This seal makes a steel plate into a press-in lid over a reducer's gear pockets, 1,500 a year. Its seat is a recess 3.5 mm deep, formed by two arcs of radius 27.5 centred 36 mm either side of the middle and joined by hollow arcs of radius 36; the 2 mm plate follows that outline 1.5 mm inside it. Mineral grease up to 60 °C presses from below at 0.5 bar, shaft ends turn 0.5 mm under the recess floor, and a flat link that turns with the recess is bolted over the top, so the lid must not stand proud.

Nitrile rubber stands mineral grease at 60 °C. Moulded and vulcanised onto the plate, it cannot slip off when the lid is pressed in, and there is no separate ring to lay round a waisted outline.

The free edge is 0.4 mm larger than the seat all round. Its 1.9 mm of rubber is squeezed to 1.5 mm, about 21 %, which seals the lid and grips it. Should pressure lift the lid, the link stops it after 0.5 mm.

A 1 mm layer runs under the whole plate, so grease meets only rubber. With the plate the lid is 3 mm thick, and the plate stays 0.5 mm below the link. Squeezed rubber keeps its volume, so an edge as high as the plate would rise beside it by about 0.4 x 2 / 1.5 = 0.53 mm, more in mid-gap, and could stand proud against the link. The top of the edge therefore lies 0.5 mm below the plate's upper face, which gives it 1 mm of room. Beside the plate it rises about 0.4 x 1.5 / 1.5 = 0.4 mm. If the rubber squeezed out below the plate goes up too, less the 0.13 mm2 that the chamfer takes off the section, that makes (0.4 x 2.5 - 0.13) / 1.5 = 0.58 mm, and half as much again in mid-gap, 0.87 mm, still clears the link. The lower edge has a 0.5 mm chamfer that leads the oversize rubber into the recess. The plate's upper face stays bare, since it lies against the flat floor of a 0.5 mm recess in the mould.

The part in build123d (millimetres):

```python
"""Cap seal."""

import math
from build123d import *

LEAD = 0.5
CAP_R = 27.5
CAP_WAIST_R = 36
CAP_PLATE_T = 2
CAP_SKIN = 1
CAP_RIM = 1.5
CAP_SQUEEZE = 0.4
CAP_EDGE_SUNK = 0.5  # the edge's top lies this far below the plate's upper face, as squeezed rubber rises
MODULE = 1.5
PINION_TEETH = 16
PLANET_TEETH = 32
CRANK_R = MODULE * (PINION_TEETH + PLANET_TEETH) / 2


def polar(radius, angle):
    return radius * math.cos(math.radians(angle)), radius * math.sin(math.radians(angle))


def cap_outline(grow=0):
    """The waisted outline of the centre cap's seat, grown all round."""
    waist = math.sqrt((CAP_R + CAP_WAIST_R) ** 2 - CRANK_R**2)
    x, y = polar(CAP_R + grow, math.degrees(math.atan2(waist, -CRANK_R)))
    with BuildSketch() as outline:
        with BuildLine():
            for way in (-1, 1):
                ThreePointArc((way * (CRANK_R + x), y), (way * (CRANK_R + CAP_R + grow), 0), (way * (CRANK_R + x), -y))
                ThreePointArc((CRANK_R + x, way * y), (0, way * (waist - CAP_WAIST_R + grow)), (-CRANK_R - x, way * y))
        make_face()
    return outline.sketch


def make_cap_plate():
    with BuildPart() as plate:
        extrude(Pos(0, 0, CAP_SKIN) * cap_outline(-CAP_RIM), CAP_PLATE_T, dir=(0, 0, 1))
    return plate.part


with BuildPart() as seal:
    extrude(cap_outline(CAP_SQUEEZE), CAP_SKIN + CAP_PLATE_T - CAP_EDGE_SUNK, dir=(0, 0, 1))
    chamfer(seal.edges().group_by(Axis.Z)[0], LEAD)
    add(make_cap_plate(), mode=Mode.SUBTRACT)

result = seal.part
```
